- One of two upright side plates joining a lifting fork to its guides, through slots in a closed mast.
- Datum: rear face of the fork's cross plate, at the tote's underside; x rearward, z up.
- Cross plate: M6 screws from the front at z = 2, 26 and 50.
- Two guide blocks on the outside, centred at x = 67, z = 11 and 103. M5 threads, 32 apart in x and 36 in z.
- Lifting-nut block on the inside, x = 17 to 67, z = 42 to 72. M8 threads at x = 37 and 58, z = 57.
- Front panel's slot: 24 mm wide, at x = 6.
- Leads cross the slot from z = 63 up.
- At the ends of travel the mast's foot is at z = -38 and its top member at z = 152. ISO 13854 asks 25 mm for a finger.
- Load: 300 N, 282 mm ahead of the datum.
- 80 a year.

The finger gaps bound the height: from -13 to 127, which is 140 mm. The outer block screws need z = -7 and 121, so the plate just holds them, with 6 mm to each edge.

I mill it from 12 mm 6061 plate. In a 24 mm slot that leaves 6 mm on each side, and the front edge still takes M6 threads, 13 mm deep, with 3 mm of metal beside them.

In front the plate drops to z = 60, so the leads pass over this nose, and it rises to full height behind them. The corners of the step have 7 mm radii, which an ordinary cutter leaves.

The nose is 73 mm high. If one cheek took the whole 300 N, bending across its threads would be 300 x 295 / 9,670 = 9 MPa, so strength is no concern. Clearance holes for the guide blocks and the nut block are drilled straight through, and the plate is anodised.

The part in CadQuery (millimetres):

```python
"""Carriage cheek. It stops 25 short of the foot and of the crosspiece, so that a finger in the mast's slot keeps its room. The fork's leads pass over its nose.

Here the rear face of the fork's cross plate is at x = 70, so every x is 70 more than in the brief; z is the same. y = 0 is the middle of the plate's thickness.
"""

import cadquery as cq

DECK_Z = 230
MAST_X = 77
POST_L = 934
POST_A = 80
POST_B = 40
SLOT_X = (MAST_X + POST_B / 2, MAST_X + POST_A - POST_B / 2)
POST_SEAT = 2
FOOT_T = 12
FOOT_TOP = DECK_Z + FOOT_T
HEAD_Z = FOOT_TOP + POST_L - 2 * POST_SEAT
FORK_LOW = 280
FORK_HIGH = 1020
BLOCK_PATTERN = (32, 36)
BLOCK_AT = (11, 103)
CHEEK_T, CHEEK_STEP, CHEEK_REAR, CHEEK_NOSE, FINGER_ROOM = 12, 108, 162, 60, 25
CHEEK_LOW, CHEEK_TOP = FOOT_TOP + FINGER_ROOM - FORK_LOW, HEAD_Z - FINGER_ROOM - FORK_HIGH
BRIDGE_T = 30
BRIDGE_AT = 42
BRIDGE_SCREW_X = (107, 128)
BRIDGE_MID = BRIDGE_AT + BRIDGE_T / 2
HEEL_X = 28
HEEL_T = 30
CARRIER_X = HEEL_X + HEEL_T
CARRIER_T = 12
CARRIER_SCREW_AT = (2, 26, 50)
PITCH = {3: 0.5, 4: 0.7, 5: 0.8, 6: 1, 8: 1.25, 10: 1.5}
CLEAR = {3: 3.4, 4: 4.5, 5: 5.5, 6: 6.6, 8: 9}
SIDES = (-1, 1)


def pattern(x, y, pitch):
    return [(x + a * pitch[0] / 2, y + b * pitch[1] / 2) for a in SIDES for b in SIDES]


def tap(face, points, d, depth):
    """A blind thread, with its core hole three pitches deeper."""
    core = round(d - PITCH[d], 1)
    return face.pushPoints(points).cboreHole(core, d, depth, depth + 3 * PITCH[d])


BLOCK_HOLES = [p for z in BLOCK_AT for p in pattern(SLOT_X[1], z, BLOCK_PATTERN)]

nose, step = CARRIER_X + CARRIER_T, CHEEK_STEP - 12
outline = [
    (nose, CHEEK_LOW),
    (CHEEK_REAR, CHEEK_LOW),
    (CHEEK_REAR, CHEEK_TOP),
    (CHEEK_STEP, CHEEK_TOP),
    (CHEEK_STEP, BRIDGE_AT + BRIDGE_T),
    (step, CHEEK_NOSE),
    (nose, CHEEK_NOSE),
]
step_corners = cq.selectors.BoxSelector(
    (step - 1, -1, CHEEK_NOSE - 1), (CHEEK_STEP + 1, 1, BRIDGE_AT + BRIDGE_T + 1)
)

cheek = (
    cq.Workplane("XZ")
    .polyline(outline)
    .close()
    .extrude(CHEEK_T / 2, both=True)
    .edges("|Y and (>X or >Z)")
    .fillet(3)
    .edges(step_corners)
    .fillet(7)
)
cheek = (
    cheek.faces("<Y")
    .workplane(origin=(0, 0, 0))
    .pushPoints(BLOCK_HOLES)
    .hole(CLEAR[5])
)
cheek = (
    cheek.faces("<Y")
    .workplane(origin=(0, 0, 0))
    .pushPoints([(x, BRIDGE_MID) for x in BRIDGE_SCREW_X])
    .hole(CLEAR[8])
)
cheek = tap(
    cheek.faces("<X").workplane(origin=(0, 0, 0)),
    [(0, z) for z in CARRIER_SCREW_AT],
    6,
    13,
)

result = cheek
```
